Please close the opening that a robot arm's shell leaves round its cable inlet. Datum: elbow axis, x rearward, heights above the table, mm.

- Opening: 86 × 54, corners 9, centred at x 7, measured at height 318; its sides lean out 1° upward.
- Shell: 2.5 thick. On the centre line its outside stands at about 366 (x −36), 360 (x 0) and 350 (x 24), then falls to about 330 (x 50). Over the roof it is about 4 lower at the opening's sides. The plate should continue this surface.
- Inlet fitting: axis through (−4, 0, 351), leaning 18° rearward; 43 across at its head, over which the plate is threaded.
- Support: a steel strap, 2 thick, with M3 threads at (38, ±11, 326), facing 45° up and rearward.

The shell lifts off past the plate, which stays. No load but a hand. Indoors, 500 a year.

The plate follows a doubly curved surface and has two bosses at 45° and a hole at 18°. No single mould direction frees all of these, and at 500 a year a mould with slides is hard to justify. Printing in PA12 powder needs neither tool nor draft.

It is 2.5 mm thick like the shell and continues its outside. A gap of 0.4 mm all round lets the shell lift past.

The hole is 44 mm across and square to the inlet's axis, so the plate passes the fitting's 43 mm head with 0.5 mm all round.

Two bosses, 10 mm across, stand directly on the strap and set the plate's height. Their screws sit in wells 6.4 mm across, which leave 4 mm of plastic under the heads. An M3 × 8 screw then reaches through the strap's full 2 mm of thread, with 2 mm to spare.

CAD program (CadQuery, mm):

```python
"""Inlet cover. The dark plate that closes the cover's slot flush round the inlet; two bosses stand on the bridge."""

import math
import cadquery as cq
from cadquery import Vector

CLEAR = {2: 2.4, 3: 3.4, 4: 4.5, 5: 5.5, 6: 6.6, 8: 9}
INLET_L = 43
INLET_X, INLET_Z, INLET_TILT = -4, 351, 18
SHELL_WALL, NOSE_X, TAIL_X, HALF_W, SEAM_Z, SEAM_TILT = 2.5, -232, 64, 61, 272.5, 5
OUTLINE = [(64, 0), (62, 16), (55, 32), (42, 46), (26, 56), (5, 60.5), (-20, 61), (-50, 60), (-85, 57.5), (-120, 54.5), (-150, 51.5), (-175, 48), (-196, 42.5), (-212, 34.5), (-223, 24), (-230, 12), (-232, 0)]
CREASE = [(-232, 263), (-205, 273), (-175, 283), (-135, 294), (-90, 304), (-45, 312), (5, 318), (64, 321)]
CROWN = [(-232, 273), (-218, 290), (-205, 303), (-190, 315), (-165, 330), (-140, 343), (-110, 357), (-80, 366), (-55, 367), (-25, 365), (0, 360), (25, 350), (64, 326)]
RIDGE_W = [(-232, 18), (-175, 28), (-150, 33), (-110, 39), (-40, 43), (64, 43)]
RIDGE_FROM, RIDGE_TO, RIDGE_HALF, RIDGE_TAPER, CAMBER, APEX_X = -217, 24, 43, 0.25, 10, -60
SLOT_FROM, SLOT_TO, SLOT_W, SLOT_CORNER = -36, 50, 54, 9  # the cover lifts over the inlet cover, and up along the conduit
CAP_GAP, CAP_HOLE, CAP_BOSS_D, CAP_SEAT = 0.4, 44, 10, 4  # inlet cover; its screws
TUNNEL_D = 6.4
BRIDGE_BACK_X = 48
BRIDGE_KNEE_Z = 316
CAP_SCREWS = [(14, -11), (14, 11)]  # up the strap's slope from its knee, and to either side


def sin(degrees):
    return math.sin(math.radians(degrees))


def cos(degrees):
    return math.cos(math.radians(degrees))


def tan(degrees):
    return math.tan(math.radians(degrees))


INLET = cq.Plane(origin=(INLET_X, 0, INLET_Z), xDir=(cos(INLET_TILT), 0, -sin(INLET_TILT)), normal=(sin(INLET_TILT), 0, cos(INLET_TILT)))
BRIDGE_SLOPE = cq.Plane(origin=(BRIDGE_BACK_X, 0, BRIDGE_KNEE_Z), xDir=(-1, 0, 1), normal=(1, 0, 1))


def along(line, x):
    """The value at x of a smooth line through (x, value) points, which never overshoots them."""
    k = min(max(sum(x >= a for a, _ in line) - 1, 0), len(line) - 2)
    (x0, v0), (x1, v1) = line[k], line[k + 1]
    rates = [(d - b) / (c - a) for (a, b), (c, d) in zip(line, line[1:])]
    pairs = [(rates[max(i - 1, 0)], rates[min(i, len(rates) - 1)]) for i in (k, k + 1)]
    s0, s1 = [2 * p * q / (p + q) * (x1 - x0) if p * q > 0 else 0 for p, q in pairs]
    t = (x - x0) / (x1 - x0)
    return (1 + 2 * t) * (1 - t) ** 2 * v0 + t * (1 - t) ** 2 * s0 + t * t * (3 - 2 * t) * v1 + t * t * (t - 1) * s1


def seam_z(x, y=0):
    return SEAM_Z + x * tan(SEAM_TILT)


def roof_z(x, y):
    return along(CROWN, x) - CAMBER * (y / along(RIDGE_W, x)) ** 2


def ring(nose, tail, half, height, taper=0):
    """Half the outline, stretched from nose to tail, narrowed toward the nose by taper, at height(x, y)."""
    shares = [((x - NOSE_X) / (TAIL_X - NOSE_X), y / HALF_W) for x, y in OUTLINE]
    spots = [(nose + u * (tail - nose), v * half * (1 - taper * (1 - u) ** 2)) for u, v in shares]
    return [Vector(x, y, height(x, y)) for x, y in spots]


def between(a, b, share):
    return [p + (q - p) * share for p, q in zip(a, b)]


def skin(rings, wall=0):
    """A smooth solid through rings that start at the seam. With wall: the room inside it, which runs past the seam."""
    for _ in range(2):
        cut = [between(a, b, share) for a, b in zip(rings, rings[1:]) for share in (0.25, 0.75)]
        rings = [rings[0], *cut[1:-1], rings[-1]]
    way = 1 if rings[-1][0].z > rings[0][0].z else -1
    if wall:
        inner = []
        for i, row in enumerate(rings):
            below, above = rings[max(i - 1, 0)], rings[min(i + 1, len(rings) - 1)]
            wide = [Vector(row[1].x, -row[1].y, row[1].z), *row, Vector(row[-2].x, -row[-2].y, row[-2].z)]
            tangents = [(wide[j + 2] - p).normalized() + (p - wide[j]).normalized() for j, p in enumerate(row)]
            inner.append([p - t.cross(a - b).normalized() * wall * way for p, t, a, b in zip(row, tangents, above, below)])
        inner[0] = [Vector(p.x, p.y, seam_z(p.x) - way) for p in inner[0]]
        inner[-1] = [p - Vector(0, 0, way * wall) for p in rings[-1]]
        rings = inner
    steps = [0]
    for a, b in zip(OUTLINE, OUTLINE[1:]):
        steps.append(steps[-1] + math.dist(a, b))
    wires = []
    for row in rings:
        ends = [Vector(0, row[1].y / steps[1], 0), Vector(0, -row[-2].y / (steps[-1] - steps[-2]), 0)]
        half = cq.Edge.makeSpline(row, tangents=ends, parameters=steps, scale=False)
        wires.append(cq.Wire.assembleEdges([half, half.mirror("XZ")]))
    return cq.Workplane(obj=cq.Solid.makeLoft(wires))


def cover_rings():
    """From the seam up the flank to the crease, over a ledge and a hollow side to the ridge, and across the roof."""
    foot = ring(NOSE_X, TAIL_X, HALF_W, seam_z)
    crease = ring(NOSE_X + 1, TAIL_X - 1.5, HALF_W - 1.5, lambda x, y: along(CREASE, x))
    ledge = ring(NOSE_X + 3, TAIL_X - 8, HALF_W - 7.5, lambda x, y: along(CREASE, x) + 5)
    ridge = ring(RIDGE_FROM, RIDGE_TO, RIDGE_HALF, roof_z, RIDGE_TAPER)
    roof = [ring(APEX_X + (RIDGE_FROM - APEX_X) * s, APEX_X + (RIDGE_TO - APEX_X) * s, RIDGE_HALF * s, roof_z, RIDGE_TAPER) for s in (0.9, 0.65, 0.4, 0.15)]
    apex = ring(APEX_X - 4, APEX_X + 2, 1, lambda x, y: along(CROWN, APEX_X))
    return [foot, between(foot, crease, 0.5), between(foot, crease, 0.88), crease, ledge, between(ledge, ridge, 0.2), between(ledge, ridge, 0.8), ridge, *roof, apex]


def frustum(plane, length, width, radius, height, lean):
    """A rounded block on a plane; its sides lean out by lean as they leave the plane."""
    grow = height * tan(lean)
    foot = cq.Sketch().rect(length, width).vertices().fillet(radius)
    top = cq.Sketch().rect(length + 2 * grow, width + 2 * grow).vertices().fillet(radius + grow)
    return cq.Workplane(plane).placeSketch(foot, top.moved(cq.Location(Vector(0, 0, height)))).loft(ruled=True)


def cover_slot(gap=0):
    floor = cq.Plane(origin=((SLOT_FROM + SLOT_TO) / 2, 0, BRIDGE_KNEE_Z + 2), xDir=(1, 0, 0), normal=(0, 0, 1))
    return frustum(floor, SLOT_TO - SLOT_FROM - 2 * gap, SLOT_W - 2 * gap, SLOT_CORNER - gap, 60, 1)


bosses = cq.Workplane(BRIDGE_SLOPE).pushPoints(CAP_SCREWS).circle(CAP_BOSS_D / 2).extrude(20)
tunnels = cq.Workplane(BRIDGE_SLOPE).workplane(offset=CAP_SEAT).pushPoints(CAP_SCREWS).circle(TUNNEL_D / 2).extrude(20 - CAP_SEAT)
screws = cq.Workplane(BRIDGE_SLOPE).pushPoints(CAP_SCREWS).circle(CLEAR[3] / 2).extrude(20)
inlet = cq.Workplane(INLET).circle(CAP_HOLE / 2).extrude(INLET_L)

result = (
    cover_slot(CAP_GAP)
    .cut(skin(cover_rings(), SHELL_WALL))
    .union(bosses)
    .intersect(skin(cover_rings()))
    .cut(tunnels)
    .cut(screws)
    .cut(inlet)
)
```
